- Top and sides of a guard over the upper half of a chain sprocket.
- Datum: sprocket axis, at the guard's inner face.
- The chain sweeps 312 mm across and is 68 mm wide over its pins, centred 44 mm from the inner face.
- A closed chain case below ends at axis height. It is 351 mm wide outside and 88 mm deep, and the guard must meet it.
- Flat side sheets will close both faces.
- Fixing: the top edge of a frame plate, 165 mm above the axis and 162.5 mm from the inner face, with M6 threads 45 mm left and right.
- A bearing block stands between, up to 95 mm above the axis. A wall stands 172 mm from the inner face.
- Must come off for chain work. 60 a year.

A round hood would need rolling. Four 45 degree bends follow the chain nearly as well and take minutes on the brake. The nearest point is the flat top, about 9 mm above the chain; the slopes and sides have more.

I use 3 mm S235 sheet, laser-cut, 88 mm wide like the case below. The uprights stand flush with the case and stop 1 mm above axis height, so the hood lifts straight off.

The frame plate is the only firm fixing near, and it lies beyond the bearing block. So the flat top runs on as a tongue 130 mm wide, over the block to 171 mm, just short of the wall. Two 6.6 mm holes in it take the screws. The tongue is part of the same blank, so it needs no bracket or seam.

The model, in CadQuery:

```python
"""Hood band. Its tongue reaches over the plummer block to the bed's end plate."""

import math
import cadquery as cq

P3 = 3.04
P19 = 19.05
CLEAR = {4: 4.5, 6: 6.6, 8: 9, 10: 11, 12: 13.5, 16: 17.5, 20: 22}  # ISO 273 clearance holes
PASS_Z = 645  # the table rollers' tops; the drive roller stands 1 higher, and the bed lower
HOUSING_X = 675
BED_END_Z = (365, 710)
BED_X = HOUSING_X - P19
DRIVE_D = 202.4
DRIVE_PROUD = 1
REDUCER_X = 170
REDUCER_L = 333
GUARD_W = 88
GUARD_BEND = 3.5
GUARD_SCREWS = 90
HOOD_TOP = 150
CASE_SIDE = 163
CASE_LEAN = 15
DRIVE_Z = PASS_Z + DRIVE_PROUD - DRIVE_D / 2


def row(pitch, count):
    return [pitch * (k - (count - 1) / 2) for k in range(count)]


GUARD_X = REDUCER_X + REDUCER_L
HOOD_H, HOOD_HALF = BED_END_Z[1] - DRIVE_Z, (CASE_SIDE + GUARD_BEND) / math.cos(math.radians(CASE_LEAN))
HOOD_HOLES = [(x, BED_X + P19 / 2 - GUARD_X) for x in row(GUARD_SCREWS, 2)]


def hood_line(out):
    """The corners of the hood's inside, or of a line 'out' beyond it."""
    skew, knee = out * math.tan(math.radians(22.5)), HOOD_H - HOOD_HALF + HOOD_TOP / 2
    half = [(HOOD_HALF + out, 1), (HOOD_HALF + out, knee + skew), (HOOD_TOP / 2 + skew, HOOD_H + out)]
    return half + [(-x, y) for x, y in half[::-1]]


def hood_block(out):
    """The solid within the hood line, its four bends rounded."""
    return (
        cq.Workplane("XY")
        .polyline(hood_line(out))
        .close()
        .extrude(GUARD_W)
        .edges("|Z and (not <Y)")
        .fillet(GUARD_BEND + out)
    )


band = hood_block(P3).cut(hood_block(0))

tongue = (
    cq.Workplane("XY", origin=(0, HOOD_H, GUARD_W))
    .box(HOOD_TOP - 20, P3, HOUSING_X - 1 - GUARD_X - GUARD_W, centered=(True, False, False))
    .copyWorkplane(cq.Workplane("XZ", origin=(0, HOOD_H, 0)))
    .pushPoints(HOOD_HOLES)
    .hole(CLEAR[6])
)

result = band.union(tongue, clean=False)
```
